This part holds the needle of an air valve and gives it a seat, in the front of an acrylic block at up to 8 bar. Inward from the block's face are a 9 mm counterbore to 2 mm, M8 x 1 to 9 and a 7 mm chamber to a flat floor at 12.5, where air enters by a central 1.5 mm hole and leaves upward about 10 mm deep; O-rings of 6.5 x 1.5 and 2 x 1.5 mm seal the counterbore and the floor. The stem has a 1 mm needle root with a 120° cone that shuts 9.8 mm deep with 1000 N, a 3.95 mm piston with a 2.35 mm groove for a 1 mm cord, centred 6.2 mm inside the face when shut, and an M5 x 0.5 thread 2.5 to 9.5 mm outside the face when shut, travelling 3.5 mm out; a retaining nut, M8 x 0.75 and 5.5 mm deep, seats 6 mm outside. Yearly need: 10,000.

Acrylic cannot take 1000 N on a 1 mm edge, so seat and stem thread share one brass body and the force closes inside it. The nose stops 0.2 mm short of the chamber's floor. A recess in its end, 5.2 mm across and 1 mm deep, squeezes the ring there by 20%.

It is turned from 11.112 mm hexagon bar and nickel plated, and the 6 mm hexagon takes a spanner. Seat, seal bore and stem thread are cut in one chucking to keep them in line.

The seat hole is 1 mm across and 1.5 mm long, sized by a reamer. Air leaves through a 1.2 mm cross hole in a 5.6 mm waist. The stem's O-ring enters through the 4.5 mm thread core and is closed down by a tapered lead-in to the 4 mm bore. The 6.6 mm neck behind the M8 x 1 thread is gland and relief in one. An M8 x 0.75 spigot with its own relief carries the nut.

The part in FreeCAD (millimetres):

```python
"""Valve housing."""

import FreeCAD as App
import Part
from FreeCAD import Vector
from math import cos, radians, sin, tan

DRILL_POINT = 140
CHAMBER_DEPTH = 12.5
GLAND_GAP = 1.2
GLAND_DEPTH = 2
VALVE_D = 8
VALVE_L = 8
NECK_D = 6.6
HEX_AF, HEX_L = 11.112, 6  # 7/16 inch bar, as thick as its spanner
SPIGOT_D = 8
SPIGOT_END = 11
RELIEF_D = 7
RELIEF_L = 1.3
SEAL_BORE, LEAD_IN, CORE_END, STEM_TAP_END = 4, 0.7, 0.2, 1
NOSE_GAP = 0.2
NOSE_GLAND_D = 5.2
SEAT_D, SEAT_L, PILOT_D, PILOT_L = 1, 1.5, 3.8, 0.6
WAIST_D, WAIST_L, CROSS_D, CROSS_Z = 5.6, 2, 1.2, -8.8
NOSE_END, NOSE_FLOOR = NOSE_GAP - CHAMBER_DEPTH, GLAND_GAP - CHAMBER_DEPTH
SEAT_Z = NOSE_FLOOR + SEAT_L
THREAD_D = 5
THREAD_P = 0.5


def point_length(d):
    """Length of the cone that a drill of diameter d leaves."""
    return d / 2 / tan(radians(DRILL_POINT / 2))


def half_section(*outline):
    """Sketch of a turned outline, given as (diameter, z) corners."""
    points = [Vector(d / 2, 0, z) for d, z in outline]
    return Part.Face(Part.makePolygon(points + points[:1]))


relief_end, lead, spigot_lead = HEX_L + RELIEF_L, (VALVE_D - NECK_D) / 2, (SPIGOT_D - RELIEF_D) / 2
waist_end, cone_end = -VALVE_L - WAIST_L, SEAT_Z + point_length(PILOT_D - SEAT_D)

hex_r = HEX_AF / 2 / cos(radians(30))
corners = [Vector(hex_r * cos(radians(a)), hex_r * sin(radians(a)), 0) for a in range(0, 360, 60)]
housing = Part.Face(Part.makePolygon(corners + corners[:1])).extrude(Vector(0, 0, HEX_L))

# Nose, waist, thread and the O-ring's neck
housing = housing.fuse(
    half_section((0, NOSE_END), (NECK_D, NOSE_END), (NECK_D, waist_end), (WAIST_D, waist_end), (WAIST_D, -VALVE_L), (NECK_D, -VALVE_L),
                 (VALVE_D, lead - VALVE_L), (VALVE_D, -GLAND_DEPTH), (NECK_D, -GLAND_DEPTH), (NECK_D, 0), (0, 0))
    .revolve(Vector(0, 0, 0), Vector(0, 0, 1), 360)
)

# Spigot for the nut
housing = housing.fuse(
    half_section((0, HEX_L), (RELIEF_D, HEX_L), (RELIEF_D, relief_end), (SPIGOT_D, relief_end), (SPIGOT_D, SPIGOT_END - spigot_lead),
                 (RELIEF_D, SPIGOT_END), (0, SPIGOT_END))
    .revolve(Vector(0, 0, 0), Vector(0, 0, 1), 360)
)

# Recess for the nose's O-ring, seat, seal bore with its lead-in, and the stem's thread
core = THREAD_D - THREAD_P
housing = housing.cut(
    half_section((0, NOSE_END), (NOSE_GLAND_D, NOSE_END), (NOSE_GLAND_D, NOSE_FLOOR), (SEAT_D, NOSE_FLOOR), (SEAT_D, SEAT_Z), (PILOT_D, cone_end),
                 (PILOT_D, cone_end + PILOT_L), (SEAL_BORE, cone_end + PILOT_L), (SEAL_BORE, CORE_END - LEAD_IN), (core, CORE_END),
                 (core, STEM_TAP_END), (THREAD_D, STEM_TAP_END), (THREAD_D, SPIGOT_END), (0, SPIGOT_END))
    .revolve(Vector(0, 0, 0), Vector(0, 0, 1), 360)
)

housing = housing.cut(
    Part.makeCylinder(CROSS_D / 2, 2 * VALVE_D, Vector(-VALVE_D, 0, CROSS_Z), Vector(1, 0, 0))
)

result = housing.removeSplitter()
Part.show(result)
```
